- Floor of a rolling laboratory water chiller, 55 kg when filled. Indoors, with occasional drips.
- Datum: cabinet's front left corner on the ground; x right, y back, z up, in mm.
- Four castors, 70 high, centred at x 50/350, y 70/480; plate holes on a 32 square.
- Standing on it: compressor (M6, x 170/320, y 270/460); pump (M4, x 26/124, y 400/450); condenser (M4, x 73/357, y 105/145); valve post (M4, x 240, y 531); pipe clips (M4, x 368, y 230/480); filter rail (x 138–339, y 43–59).
- Rear panel: inner face y 547.6; M4, x 60/200/340, z 58.5.
- Front covers: toes rest at z 45, holes 5.5 at x 20/65/120/365, y 10.
- Side panels: inner faces 2.7 inside the 400 width. Toes 20 wide, top z 46.2, y 120–385, slots 5.5 wide and 13 long, centred at y 137/362, 16 from each side. Each pulls up with 265 N when lifted.
- 400 a year.

Everything heavy stands on this part, and the covers locate on it, so I make it one punched and folded pan of 2 mm galvanised steel. Zinc copes with drips without paint. On 70 mm castors its top lies at 72.

Flanges about 21 mm deep stiffen the sides and rear. The front steps down to a ledge at 45, where the front covers stand over pegs. Each side has a ledge 24 wide and 265 long, with its underside at 46.2, and the side panel's toe hooks beneath it. A lift therefore goes straight into the base. If the toe bears only at its tip, 16.3 mm from the ledge's root, the stress is 265 × 16.3 / (265 × 2² / 6) = 24 MPa, which is low.

Castors and pump get holes for pressed-in studs, and the compressor gets holes for clinch nuts. The rear panel and valve post screw into tapped collars. These are 3.5 mm long and give five turns of M4 thread, where the bare sheet gives fewer than three. Reliefs of 5 mm keep the folds apart at the corners.

CAD program (CadQuery, mm):

```python
"""Base."""

import cadquery as cq

W, D, SKIRT = 400, 550, 45
T, BASE_T = 1.2, 2  # sheet, bent at an inside radius of one thickness
BASE_RELIEF = 2.5 * BASE_T
SEAM = 24
INSET, SEAM_INSET, TOE_INSET = 12, 16, 10  # foot screws from the bend of condenser plate or valve post; pegs from the cabinet's sides; pegs from its front
INNER, REAR = 2 * T + 0.8, D - 2 * T  # the chassis lies inside these
FLOOR, BASE_FRONT = 72, 24  # top of the base
M4_CLEAR = 5
BASE_COLLAR = 1.5
CLINCH_M6 = 8.7
SIDE_TOE = (120, 385)
PEG_D = 5
COLUMN_PEGS, HOOD_PEGS = [[(x, TOE_INSET) for x in pair] for pair in ((20, 65), (120, 365))]
RIGHT_PEGS, LEFT_PEGS = [[(x, y) for y in (140, 365)] for x in (W - SEAM_INSET, SEAM_INSET)]
CASTORS = [(x, y) for y in (70, D - 70) for x in (50, W - 50)]
CASTOR_HOLES = [(x, y) for x in (-16, 16) for y in (-16, 16)]
CASTOR_STUDS = [(cx + x, cy + y) for x, y in CASTOR_HOLES for cx, cy in CASTORS]
CORE_X, CORE_L = 215, 260
CORE_FRONT = 60
LANE_X = 382
BAY_Y = 510
POT_X = 245
POT_Y = 365
POT_FEET = [(POT_X + x, POT_Y + y) for x in (-75, 75) for y in (-95, 95)]
HOT_TEE = (240, BAY_Y, 180)
LINE_REACH = 14
PILLAR_D = 7.1
POST_Y = BAY_Y + 9
LIQUID_CLIPS = [(LANE_X, y) for y in (230, 480)]
PUMP_X = 75
PUMP_Y = 425
PUMP_HOLES = [(x, y) for x in (-49, 49) for y in (-25, 25)]
PUMP_STUDS = [(PUMP_X + x, PUMP_Y + y) for x, y in PUMP_HOLES]
CORE_FLANGES = [CORE_X + side * (CORE_L / 2 + INSET) for side in (-1, 1)]
CORE_FOOT = [(x, y) for x in CORE_FLANGES for y in (105, 145)]
REAR_LOW = [(x, FLOOR - 13.5) for x in (60, W / 2, W - 60)]
POST_FOOT = [(HOT_TEE[0], POST_Y + INSET)]


def folded(plane, line, start, end, t=BASE_T):
    """A bent strip: the metal lies left of the line, from start to end across the plane."""
    points = [cq.Vector(*point) for point in line]
    lefts = [cq.Vector(0, 0, 1).cross(b - a).normalized() for a, b in zip(points, points[1:])]
    backs = [
        point + (a + b) * (t / (1 + a.dot(b)))
        for point, a, b in zip(points, lefts[:1] + lefts, lefts + lefts[-1:])
    ]
    outline = [(p.x, p.y) for p in points + backs[::-1] + points[:1]]
    section = cq.Sketch().polygon(outline)
    for point, back, a, b in zip(points[1:], backs[1:], lefts, lefts[1:]):
        radii = (2 * t, t) if a.cross(b).z > 0 else (t, 2 * t)
        for corner, radius in zip((point, back), radii):
            nearest = cq.selectors.NearestToPointSelector(corner.toTuple())
            section = section.reset().vertices(nearest).fillet(radius)
    return (
        cq.Workplane(plane)
        .workplane(offset=-end if plane == "XZ" else start)
        .placeSketch(section.reset())
        .extrude(end - start)
    )


def pins(places, d, top, length=BASE_T):
    """Upright cylinders hanging from a height."""
    return cq.Workplane("XY", origin=(0, 0, top)).pushPoints(places).circle(d / 2).extrude(-length)


def rear_pins(places, d, length):
    """Cylinders reaching forward from the rear face."""
    return cq.Workplane("XZ", origin=(0, REAR, 0)).pushPoints(places).circle(d / 2).extrude(length)


left, right, low, front = INNER, W - INNER, SKIRT + T, BASE_FRONT + BASE_RELIEF
hem = low + BASE_RELIEF
collar = BASE_T + BASE_COLLAR

base = (
    folded("XZ", [(right, hem), (right, FLOOR), (left, FLOOR), (left, hem)], front, REAR - BASE_RELIEF)
    .union(folded(
        "XZ",
        [(right - SEAM, low), (right, low), (right, FLOOR), (left, FLOOR), (left, low), (left + SEAM, low)],
        *SIDE_TOE,
    ))
    .union(folded("YZ", [(REAR, hem), (REAR, FLOOR), (front, FLOOR)], left + BASE_RELIEF, right - BASE_RELIEF))
    .union(folded(
        "YZ",
        [(CORE_FRONT, FLOOR), (BASE_FRONT, FLOOR), (BASE_FRONT, SKIRT), (INNER, SKIRT)],
        left + BASE_RELIEF,
        right - BASE_RELIEF,
    ))
)

base = (
    base.cut(pins(CORE_FOOT, M4_CLEAR, FLOOR))
    .cut(pins(CASTOR_STUDS + PUMP_STUDS, 4, FLOOR))
    .cut(pins(POT_FEET, CLINCH_M6, FLOOR))
    .cut(pins([(x - LINE_REACH, y) for x, y in LIQUID_CLIPS], PILLAR_D, FLOOR))
    .cut(pins(COLUMN_PEGS + HOOD_PEGS, PEG_D, SKIRT))
    .cut(pins(RIGHT_PEGS + LEFT_PEGS, PEG_D, low + BASE_T))
)

# tapped collars
base = (
    base.union(rear_pins(REAR_LOW, 4 + BASE_T, collar))
    .union(pins(POST_FOOT, 4 + BASE_T, FLOOR, collar))
    .cut(rear_pins(REAR_LOW, 4, collar))
    .cut(pins(POST_FOOT, 4, FLOOR, collar))
)

result = base
```
